- Holds the connecting wires of a motor's stator together and off the metal base. It must not choke the cooling air.
- Datum: motor axis, and depth from the mounting face.
- Inside it: a round shoulder, 55 mm in diameter, from depth 13.5 to 26 mm.
- Below it: a disc at depth 13.5 mm, with air slots from radius 28 to 40.4 mm.
- Above it: the coated core at depth 25.75 mm over the shoulder, and coil ends from depth 20.7 mm further out.
- Outside it: a wall at radius 40.4 mm.
- Contents: sleeved wires of 2 mm, in three lanes side by side and two layers, centred on radii 29.8 to 33.8 mm.
- Three leads leave radially, side by side, at depth 18 mm. They are 16 mm wide together.
- It is varnished and baked with the winding, and sees up to 180 °C.
- 1,000 a year. Any mould must open without slides.

A ring-shaped trough does this in one piece. PPS with 40% glass stands the bake at 180 °C, and it moulds well in a 1 mm wall.

The floor lies at depth 14.4 mm, so air from the slots has 0.9 mm to pass beneath it, and the slots' outer ends stay open beyond the 74.5 mm rim. The foot of the inner wall reaches down to 0.1 mm from the disc and keeps that gap. The inner wall runs up to the core, where varnish bonds it.

The trough is 4.1 mm deep for two layers of wire. Its outer wall stops at depth 19.5 mm, under the coil ends. A notch 17.5 mm wide lets the three leads out. It is open at the top, so no slide is needed.

The walls have 0.6° of draft, and the halves part where the rim's 2 mm rounding ends. The bore clears the shoulder by 0.1 mm at its tightest.

The model, in build123d:

```python
"""Winding cover. A trough round the base's shoulder. Its inner wall is bonded to the core, and its foot holds the floor off the vents."""

import math
from build123d import *

MOTOR_D = 90
EDGE = 0.3
DISC_AT = 12
DISC_T = 1.5
SHOULDER_D = 55
EXIT_W = 17.5
STACK_AT = 26
COAT_T = 0.25
COVER_D = 74.5
COVER_CORNER_R = 2
COVER_AT = 14.4  # the air from the vents passes under it
COVER_RIM_AT = 19.5
COVER_T = 1
COVER_ROOT_R = 0.4
COVER_PLAY = 0.1  # round the base's shoulder and under the foot
COVER_DRAFT = 0.6  # degrees
RIM_R = MOTOR_D / 2
DISC_BACK_AT = DISC_AT + DISC_T
TROUGH_AT = COVER_AT + COVER_T
COVER_PARTING_AT = COVER_AT + COVER_CORNER_R


def corners(sketch, *places):
    """The corners of a section that lie nearest to these places."""
    return [sketch.vertices().sort_by_distance(place)[0] for place in places]


def cover_section():
    lean = math.tan(math.radians(COVER_DRAFT))
    foot, top, rim = DISC_BACK_AT + COVER_PLAY, STACK_AT - COAT_T, COVER_D / 2
    neck = SHOULDER_D / 2 + COVER_PLAY
    bore, taper = neck + lean * (top - foot), lean * (COVER_RIM_AT - COVER_PARTING_AT)
    with BuildSketch(mode=Mode.PRIVATE) as section:
        with BuildLine():
            Polyline(
                (rim - COVER_T, COVER_PARTING_AT), (rim - COVER_T + taper, COVER_RIM_AT), (rim - taper, COVER_RIM_AT), (rim, COVER_PARTING_AT))
            RadiusArc((rim, COVER_PARTING_AT), (rim - COVER_CORNER_R, COVER_AT), COVER_CORNER_R)
            Polyline(
                (rim - COVER_CORNER_R, COVER_AT), (bore + COVER_T, COVER_AT), (bore + COVER_T - lean * (COVER_AT - foot), foot), (bore, foot), (neck, top),
                (neck + COVER_T, top), (bore + COVER_T, TROUGH_AT), (rim - COVER_CORNER_R, TROUGH_AT))
            RadiusArc((rim - COVER_CORNER_R, TROUGH_AT), (rim - COVER_T, COVER_PARTING_AT), COVER_T - COVER_CORNER_R)
        make_face()
        chamfer(corners(section, (bore, foot)), EDGE)
        fillet(corners(section, (bore + COVER_T, COVER_AT), (bore + COVER_T, TROUGH_AT)), COVER_ROOT_R)
    return section.sketch


def rim_segment(inner, outer, wide):
    """A piece of a ring about the motor's axis, on the x axis."""
    with BuildSketch(mode=Mode.PRIVATE) as segment:
        Circle(outer)
        Circle(inner, mode=Mode.SUBTRACT)
        Rectangle(MOTOR_D, wide, align=(Align.MIN, Align.CENTER), mode=Mode.INTERSECT)
    return segment.sketch


with BuildPart() as cover:
    revolve(Plane.XZ * cover_section())
    with BuildSketch(Plane.XY.offset(TROUGH_AT)):  # notch for the leads
        add(rim_segment(COVER_D / 2 - 2 * COVER_CORNER_R, RIM_R, EXIT_W))
    extrude(amount=COVER_RIM_AT - TROUGH_AT, mode=Mode.SUBTRACT)

result = cover.part
```
